A hub motor's axle must not turn or slip in the arm that carries it. This part holds it down.

- The axle is 16 mm in diameter and lies along x. Its flat faces up, 6 mm above the axis, and is 10.5 mm wide and 55 mm long.
- The arm's top face is 5.5 mm above the axis and 60 mm wide along x. It has four M5 threads at x ±18, y ±16 from the middle of the joint.
- Torque on the axle: 15 N m peak, in both directions.
- Screw tension: 6 kN each.
- Above the arm the joint swings in an opening 60 mm long in y, with the axle in its middle when the arm is level. The arm turns 5° each way about a pivot 122 mm from the axle's axis toward -y, and 12.5 mm below it.
- Floor water and dust.
- 200 needed a year.

Screw tension, not motor torque, sizes this plate. The flat stands 0.5 mm above the arm, so the plate bridges the gap and bends. Each side pulls 12 kN about 13.4 mm from the middle of its half of the flat: 161 N m. A section 50 mm wide and 10 mm thick has a modulus of 833 mm³, which gives 193 MPa. Mild steel would be close to its 235 MPa yield; S355 leaves a fair margin.

The plate is 50 x 48 mm. It covers most of the flat's length and, with the arm level, clears the 60 mm opening by 6 mm at each end. With the arm fully up, its top edge has moved 2.9 mm toward the pivot, and about 3 mm is left at that end. Four 5.5 mm holes take the screws, and the corners are rounded to 4 mm.

It is a plain laser-cut blank, tumbled to remove the burr and zinc plated against floor water. Nothing needs machining, since the flat only needs a level face to bear on.

The model, in FreeCAD:

```python
"""Axle clamp. Its underside, at z = 0, presses on the axle's flat, 6 above the axle's axis; x = y = 0 is the middle of the joint."""

import FreeCAD as App
import Part
from FreeCAD import Vector

SIDES = (-1, 1)
CLEAR = {3: 3.4, 4: 4.5, 5: 5.5, 6: 6.6, 8: 9}  # clearance holes


def pairs(*points):
    """Each point on the left and on the right."""
    return [(side * x, *rest) for x, *rest in points for side in SIDES]


def square(dx, dy=None):
    return pairs((dx / 2, -(dy or dx) / 2), (dx / 2, (dy or dx) / 2))


LUG_W = 48
CLAMP_T = 10
CLAMP_PITCH = (36, 32)
CLAMP_W = 50


def holes(d, places, depth):
    return [Part.makeCylinder(d / 2, depth + 2, Vector(x, y, -1)) for x, y in places]


clamp = Part.makeBox(CLAMP_W, LUG_W, CLAMP_T, Vector(-CLAMP_W / 2, -LUG_W / 2, 0))
corners = [
    e
    for e in clamp.Edges
    if abs(e.Vertexes[0].X - e.Vertexes[1].X) < 1e-6
    and abs(e.Vertexes[0].Y - e.Vertexes[1].Y) < 1e-6
]
clamp = clamp.makeFillet(4, corners)
clamp = clamp.cut(holes(CLEAR[5], square(*CLAMP_PITCH), CLAMP_T))

result = clamp
Part.show(result)
```
